Two of our toy quadcopter's four rotors turn clockwise, seen from above. Design their propeller: 200,000 a year, plus spares. It should lift about 70 g at 5,700 rpm on 6.6 mN m, and it will strike grass and walls.

z = 0 is the top face of the upper bearing.
- Shaft: 1.97 mm steel, ending at z = 19.4, with 0.2 mm of play up and down. A flat, 0.7 mm from its axis, starts at 12.9. A 1.25 mm hole crosses it at 17.5, square to the flat, for a 1.2 × 6 mm tapping screw.
- Body: a sleeve 8.85 mm across surrounds the bearing and ends at -0.1. Nothing else nearby rises above that.
- Cap: pushes into the hub from above with a spigot 10.3 mm across and 3 mm long. It is 8.4 mm inside, with 4.6 mm of headroom above the hub's rim in the middle.
- Blades stay within 90 mm of the axis.

Owners must be able to tell it from the anticlockwise kind.

Polypropylene bends at a strike and springs back, and it flows into thin blades. The two blades reach 70 mm. They are widest, 19.5 mm, at 34 mm radius, and twist from 48 degrees at the root to 12.5 at the tip, because the tip moves fastest. Thickness falls from 1.8 to 0.75 mm. About 0.9 g of blade at 35 mm radius pulls outward with 11 N, under 1 MPa near the root.

The 12.2 mm hub is hollow above and below a 0.9 mm web, so it does not sink. Its lower skirt hangs 0.7 mm past the sleeve's top and covers the bearing.

Three fine ribs in the bore grip the shaft over 18 mm and keep the propeller from wobbling. The bore's flat takes the torque, and its roof sets the height, so the cross holes line up. The screw carries the lift. Its boss rises above the hub's rim, where a screwdriver reaches it once the cap is off.

One pip on each blade marks the clockwise kind.

The part in build123d (millimetres):

```python
"""Propeller A, the clockwise kind. The top face of the upper bearing, z = 0 in the brief, lies at z = 24.1 here."""

import math
from build123d import *

WALL = 0.9
RIB_D, CRUSH = 0.6, 0.13  # crush ribs in the press fits, and how far they stand into their mate
SLEEVE_TOP = 24
PIP_D, PIP_H, PIP_PITCH = 1.6, 0.4, 3  # one pip marks the clockwise propeller, two the anticlockwise one
SHAFT_D = 1.97
SHAFT_TOP = 43.5
FLAT_Y, FLAT_Z = 0.7, 37  # the flat that drives the propeller and lines up the cross holes
BUSH_PROUD = 0.1
END_PLAY = 0.4
CROSS_Z = 41.6
CROSS_SEAT = 2.6
CROSS_PILOT = 1
HUB_D, HUB_FOOT_D, HUB_BOTTOM, HUB_TOP, HUB_WEB, HUB_WELL_D, HUB_LINE = 12.2, 11.2, 23.3, 40.2, 36, 10.2, 31.5
HUB_BORE, HUB_CRUSH, HUB_ROOF = 1.98, 0.05, 0.8  # three ribs grip the shaft over the bore's whole length
BLADE = (  # radius, width in plan, pitch angle, thickness, height of the chord's middle
    (4.4, 6, 48, 1.8, 35.8), (9, 10, 38, 1.5, 36), (15, 15, 30, 1.3, 36.3), (25, 18.5, 24.5, 1.15, 36.6), (34, 19.5, 20.5, 1.05, 36.9),
    (43.5, 19, 17.5, 0.95, 37.2), (52, 17, 15.5, 0.9, 37.6), (59, 14, 14, 0.85, 38), (65.5, 9.5, 13, 0.8, 38.3), (70, 3.4, 12.5, 0.75, 38.7))
BLADE_EDGE, CAMBER = 0.65, 0.08


def peg(d0, d1, z0, z1, mode=Mode.ADD):
    """A round boss or hole at each current location, d0 across at z0 and d1 at z1."""
    base = Plane.XY.offset(z0)
    add(Solid.make_cylinder(d0 / 2, z1 - z0, base) if d0 == d1 else Solid.make_cone(d0 / 2, d1 / 2, z1 - z0, base), mode=mode)


def far_edge(solid, z, radius):
    """The solid with the edge of its end at z rounded."""
    with BuildPart(mode=Mode.PRIVATE) as part:
        add(solid)
        if radius:
            fillet(part.faces().sort_by(lambda face: abs(face.center().Z - z))[0].edges(), radius)
    return part.part


def block(length, width, z0, z1, draft=0, corner=0, edge=0):
    """A block of this size at z0 that narrows toward z1 by its draft, with the radii of its corners and of its far edge."""
    sections = []
    for z, inset in ((z0, 0), (z1, abs(z1 - z0) * math.tan(math.radians(draft)))):
        with BuildSketch(Plane.XY.offset(z)) as section:
            if corner:
                RectangleRounded(length - 2 * inset, width - 2 * inset, corner - inset)
            else:
                Rectangle(length - 2 * inset, width - 2 * inset)
        sections.append(section.sketch.face().outer_wire())
    solid = Solid.make_loft(sections, ruled=True)
    return far_edge(solid, z1, edge) if edge else solid


def crush_ribs(mate_d, side, count, length, crush=CRUSH):
    """Ribs up from each current location, in a bore (1) or on a spigot (-1), with a lead-in at their top."""
    with PolarLocations(mate_d / 2 + side * (RIB_D / 2 - crush), count):
        peg(RIB_D, RIB_D - 0.05, 0, length - 0.6)
        peg(RIB_D - 0.05, RIB_D - 0.4, length - 0.6, length)


def pips(count):
    """A row of pips along y at each current location."""
    with GridLocations(0, PIP_PITCH, 1, count):
        peg(PIP_D + 0.4, PIP_D - 0.2, -PIP_H, PIP_H)


def profile(*points, plane=Plane.XZ):
    """A closed outline of lines; a point in a list of its own is the middle of an arc."""
    with BuildSketch(plane) as sketch:
        with BuildLine():
            for before, here, after in zip(points[-1:] + points, points, points[1:] + points[:1]):
                if isinstance(here, list):
                    ThreePointArc(before, here[0], after)
                elif not isinstance(after, list):
                    Line(here, after)
        make_face()
    return sketch.sketch


def camber_point(row, hand, u, lift=0):
    """A point of a blade's section, from the trailing (u = -1) to the leading edge (1), lifted off the camber line."""
    radius, width, pitch, _, height = row
    y = u * width / 2
    return Vector(radius, hand * y, height + y * math.tan(math.radians(pitch)) + CAMBER * width * (1 - u * u) + lift / math.cos(math.radians(pitch)))


def blade(hand):
    sections = []
    for row in BLADE:
        upper, lower = ([camber_point(row, hand, u, side * (BLADE_EDGE if u else row[3]) / 2) for u in (-1, 0, 1)] for side in (1, -1))
        sections.append(Wire([Edge.make_three_point_arc(*upper), Edge.make_line(upper[2], lower[2]), Edge.make_three_point_arc(*lower[::-1]), Edge.make_line(lower[0], upper[0])]))
    return Solid.make_loft(sections)


hand = -1

boss, head, foot = 2, CROSS_SEAT + 0.3, SLEEVE_TOP + BUSH_PROUD + END_PLAY / 2
skirt = profile((0, HUB_BOTTOM), (HUB_FOOT_D / 2 - 0.75, HUB_BOTTOM), (HUB_FOOT_D / 2 - 0.88, HUB_WEB), (boss + 0.13, HUB_WEB), (boss, foot), (0, foot))
with BuildPart() as bore:  # its flat has a lead-in, and the shaft's end seats on its roof
    revolve(profile((0, foot), (HUB_BORE / 2 + 0.4, foot), (HUB_BORE / 2 + 0.2, foot + 0.3), (HUB_BORE / 2, SHAFT_TOP), (0, SHAFT_TOP)))
    flat = FLAT_Y + 0.02
    extrude(profile((flat + 0.5, FLAT_Z + 0.2), (flat + 0.05, FLAT_Z + 1), (flat, SHAFT_TOP), (flat + 0.5, SHAFT_TOP), plane=Plane.YZ), HUB_BORE, both=True, mode=Mode.SUBTRACT)
with BuildPart() as propeller:
    peg(HUB_FOOT_D, HUB_D - 0.6, HUB_BOTTOM, HUB_LINE)
    peg(HUB_D - 0.35, HUB_D, HUB_LINE, HUB_TOP)
    with PolarLocations(0, 2):
        add(blade(hand))
        with Locations(camber_point(BLADE[3], hand, 0, BLADE[3][3] / 2)), Locations(Rot(hand * BLADE[3][2], 0, 0) * Rot(0, 0, 90)):
            pips(1 if hand < 0 else 2)
    revolve(skirt, mode=Mode.SUBTRACT)
    peg(HUB_WELL_D - 0.04, HUB_WELL_D + 0.04, HUB_WEB + WALL, HUB_TOP, Mode.SUBTRACT)
    peg(2 * head + 0.16, 2 * head, HUB_WEB + WALL, SHAFT_TOP)
    peg(HUB_BORE + 2.4, HUB_BORE + 1.4, SHAFT_TOP, SHAFT_TOP + HUB_ROOF)
    with Locations((0, CROSS_SEAT + 1)):  # flat under the cross screw's head
        add(block(2 * head, 2, SHAFT_TOP, HUB_TOP, 0.6), mode=Mode.SUBTRACT)
    add(bore.part, mode=Mode.SUBTRACT)
    with Locations(Pos(0, 0, SHAFT_TOP) * Rot(180, 0, -90)):
        crush_ribs(SHAFT_D, 1, 3, SHAFT_TOP - foot - 0.4, HUB_CRUSH)
    with Locations(Location((0, 0, CROSS_Z), (90, 0, 0))):
        peg(CROSS_PILOT, CROSS_PILOT, -2 * head, 2 * head, Mode.SUBTRACT)

result = propeller.part
```
